We need a mount that holds a small air pump in a table console and keeps its vibration out of the case. The pump weighs 150 g. Hold it by its motor can, which is 32 mm across and 42 mm long.

Take the can's axis as datum, with x along it from the middle of the mount. Four posts rise from the floor at x = ±11 mm, 23.5 mm to either side of the axis. Their tops lie 1.5 mm below the axis. Each carries a collar 4.6 mm across and 2.5 mm high, with a pilot for a 2.9 mm screw; washers of 7 mm are in stock. Nothing may reach further than 28 mm sideways from the axis, because the case wall is there. Indoor use, 20,000 a year.

The mount has to grip the can and isolate it, so one rubber piece does both: a tube with an ear along each side, moulded in EPDM round a mandrel. The bore is 31 mm on a 32 mm can. That 3% stretch holds the pump without a clamp. The tube is 36 mm long and 38 mm across, which leaves 3.5 mm of rubber round the motor.

The ears are 3 mm thick and centred on the axis, so their undersides meet the posts. Their 4.8 mm holes pass the collars with 0.2 mm to spare. The washers come down on the 2.5 mm collars and squeeze the rubber by a sixth, however hard the screws are driven. The ears end 27.5 mm from the axis, inside the limit. A 7 mm washer reaches to 20 mm from the axis and clears the tube by about 0.6 mm once the motor has stretched it.

CAD program (CadQuery, mm):

```python
"""Pump sleeve."""

import cadquery as cq

PUMP_X = -10
PUMP_Y = -40
MOTOR_D = 32
MOTOR_L = 42
MUFF_T, MUFF_L, MUFF_EAR, MUFF_GRIP = 3, 36, 23.5, 1
COLLAR_D = 4.6
MUFF_X = PUMP_X + MOTOR_L / 2
PUMP_SCREWS = [(MUFF_X + x, PUMP_Y + y) for x in (-11, 11) for y in (-MUFF_EAR, MUFF_EAR)]
PLAY = 0.2

plate = (
    cq.Workplane("XY")
    .box(MUFF_L, 2 * MUFF_EAR + 8, MUFF_T)
    .edges("|Z")
    .fillet(4)
    .faces(">Z")
    .workplane()
    .pushPoints([(x - MUFF_X, y - PUMP_Y) for x, y in PUMP_SCREWS])
    .hole(COLLAR_D + PLAY)
)
barrel = cq.Workplane("YZ").circle(MOTOR_D / 2 + MUFF_T).extrude(MUFF_L / 2, both=True)
bore = cq.Workplane("YZ").circle((MOTOR_D - MUFF_GRIP) / 2).extrude(MUFF_L / 2, both=True)  # it grips the motor's can

result = plate.union(barrel).cut(bore)
```
